The operator sets an air-powered lifting arm from the front of its head, which is a box of two upright steel plates. This part closes that front and carries the controls. Zero is the plates' lower front corner.

- Plates: 198 mm over their outer faces, front edges 403 mm high.
- M5 threads in each plate, 12 mm behind the edge, at heights 55, 93, 282 and 352 mm.
- M12 frame bolts in each plate, 18 mm behind the edge, at 17 and 327 mm. Their heads may clamp this part.
- Side covers begin 34 mm behind the edge.
- Two pressure regulators with M28 necks at height 84 mm, and two toggle valves with M12 necks at 141 mm, each pair 70 mm apart and centred.
- Hands touch it all day; indoor workshop. 120 a year.

The controls only see finger loads, so sheet is enough: 2 mm DC01, laser-cut and folded to a channel. The two bends give it stiffness, and its flanks wrap the plates so that the M5 screws go in from the sides and leave the front clear.

Inside, the flanks are 198 mm apart. The front stands 2 mm ahead of the plates' edges, which leaves room for the 2 mm inner bend radius. The flanks end 32 mm behind the edges, 2 mm short of the covers. The panel is 370 mm high.

Each flank has four 5.5 mm holes and two of 13.5 mm, so the frame bolts help to hold it. The controls sit in 28.5 and 12.5 mm holes. The cut outer edges are broken by 0.3 mm; this is brushed on the flat blank, before folding makes it awkward. Left square, the flanks' four free corners could scratch a hand, so the blank is cut with a 3 mm radius there.

The part in build123d (millimetres):

```python
"""Front panel. x runs to the rear, z up, and y = 0 is midway between the plates; their lower front corner is at x = -160, z = 778."""

from build123d import *

CLEAR = {4: 4.5, 5: 5.5, 6: 6.6, 8: 9, 10: 11, 12: 13.5, 16: 17.5}
EDGE_BREAK = 0.3  # on the panel's cut outer edges, which hands meet
PANEL_CORNER = 3  # radius of the flanks' free corners
INNER, SIDE_T = 87, 12
OUTER = INNER + SIDE_T
NOSE = -160
CHIN = 778
FLOOR_Z = 785
FLOOR_T = 20
FLOOR_BOLTS = (-142, 60, 132)
BARS = ((-142, 1105), (385, 870))
PANEL_T, PANEL_R, PANEL_TOP, PANEL_EDGE, PANEL_SCREW_X, PANEL_SCREWS = 2, 2, 1148, -128, -148, (833, 871, 1060, 1130)
KNOB_Y, KNOB_Z, KNOB_HOLE, TOGGLE_Z, TOGGLE_HOLE = 35, 862, 28.5, 919, 12.5


def folded(plane, thickness, radius, *points):
    """Section of folded sheet, from the corners of its middle line."""
    with BuildSketch(plane) as section:
        with BuildLine():
            FilletPolyline(*points, radius=radius + thickness / 2)
        trace(line_width=thickness)
    return section.sketch


def cut_edges(sheet, thickness):
    """The edges along the cut rim of a folded sheet, on both of its faces."""
    rim = sheet.faces().filter_by(lambda face: 2 * face.area < thickness * face.outer_wire().length)
    return rim.edges().filter_by(lambda edge: edge.length > 1.01 * thickness)


def facing(x, y, z, way):
    """A place on a face that looks along way."""
    return Location(Plane((x, y, z), z_dir=way))


FRAME_BOLTS = [(x, FLOOR_Z + FLOOR_T / 2) for x in FLOOR_BOLTS] + list(BARS)
PANEL_X = NOSE - PANEL_R - PANEL_T  # its outer face

x, y = PANEL_X + PANEL_T / 2, OUTER + PANEL_T / 2
with BuildPart() as part:
    extrude(folded(Plane.XY.offset(CHIN), PANEL_T, PANEL_R, (PANEL_EDGE, -y), (x, -y), (x, y), (PANEL_EDGE, y)), PANEL_TOP - CHIN, dir=(0, 0, 1))
    fillet(part.edges().filter_by(Axis.Y).group_by(Axis.X)[-1], PANEL_CORNER)  # cut in the flat blank
    chamfer(cut_edges(part, PANEL_T), EDGE_BREAK)  # brushed on the flat blank
    for d, z in ((KNOB_HOLE, KNOB_Z), (TOGGLE_HOLE, TOGGLE_Z)):
        with Locations(*[facing(x, s * KNOB_Y, z, (1, 0, 0)) for s in (-1, 1)]):
            Hole(d / 2)
    for d, places in ((CLEAR[5], [(PANEL_SCREW_X, z) for z in PANEL_SCREWS]), (CLEAR[12], [FRAME_BOLTS[0], BARS[0]])):
        with Locations(*[facing(u, 0, z, (0, 1, 0)) for u, z in places]):
            Hole(d / 2)

result = part.part
```
